- Closes a small air check valve: it holds the valve seat down, guides the poppet and lets clamp air out into a cylinder.
- It goes into an M22 x 1 thread in a steel head. Datum is the seat's top face, 5 mm below the head's face; the room inside the seat is 14 mm across there.
- A rod end comes within 1.5 mm of the head's face.
- The acetal poppet has a 3.9 mm stem on the axis. It reaches 3.5 mm past the datum when shut and lifts 1.5 mm, until its 5.4 mm shoulder meets the cap.
- A spring of 6.5 mm outside diameter bears on the cap around the stem.
- The valve's port is 5.5 mm, and the cap shouldn't choke it.
- At 7 bar with the cylinder empty, air lifts the 18 mm seat with 254 x 0.7 = 178 N.
- Make 40 a year.

All these jobs fit in one threaded disc, 5 mm thick. That thickness brings it flush with the head, clear of the rod end, and still covers the poppet's stem at full lift.

The centre is reamed to 4 mm, which gives the 3.9 mm stem 0.1 mm of play. The flat round it stops the poppet's shoulder and carries the spring.

Air leaves through four 3 mm holes on an 11 mm circle. Together they open 4 x 7.07 = 28 mm², more than the port's 23.8 mm². Their inner edges lie 4 mm from the axis, outside the spring's 3.25 mm, and their outer edges just reach the wall of the 14 mm room. A pin spanner turns the cap by the same holes, so it needs no slot or hexagon.

Brass C360 cuts cleanly and gives the acetal stem a smooth guide, and 178 N is little for an M22 thread. Thread and guide are cut in one holding, which keeps the poppet square to its seat.

CAD program (OpenSCAD, mm):

```openscad
// Valve cap. Holds the seat down and guides the poppet; the air holes take a pin spanner.
// z = 0 is the outer face, flush with the head; the bevelled end, z = 5, goes in first and lies on the seat's top face.

$fn = 96;

EDGE = 0.5;  // broken edge
VALVE_THREAD = [22, 1];
VALVE_CAP_T = 5;
VALVE_HOLE_D = 3;
VALVE_HOLE_CIRCLE = 11;
VALVE_HOLES = 4;
POPPET_GUIDE_D = 4;

eps = 0.01;

module half_section() {
    polygon([
        [POPPET_GUIDE_D / 2, 0],
        [VALVE_THREAD[0] / 2, 0],
        [VALVE_THREAD[0] / 2, VALVE_CAP_T - EDGE],
        [VALVE_THREAD[0] / 2 - EDGE, VALVE_CAP_T],
        [POPPET_GUIDE_D / 2, VALVE_CAP_T]
    ]);
}

module cap() {
    difference() {
        rotate_extrude() half_section();
        for (i = [0 : VALVE_HOLES - 1])
            rotate([0, 0, i * 360 / VALVE_HOLES])
                translate([VALVE_HOLE_CIRCLE / 2, 0, -eps])
                    cylinder(d = VALVE_HOLE_D, h = VALVE_CAP_T + 2 * eps);
    }
}

cap();
```
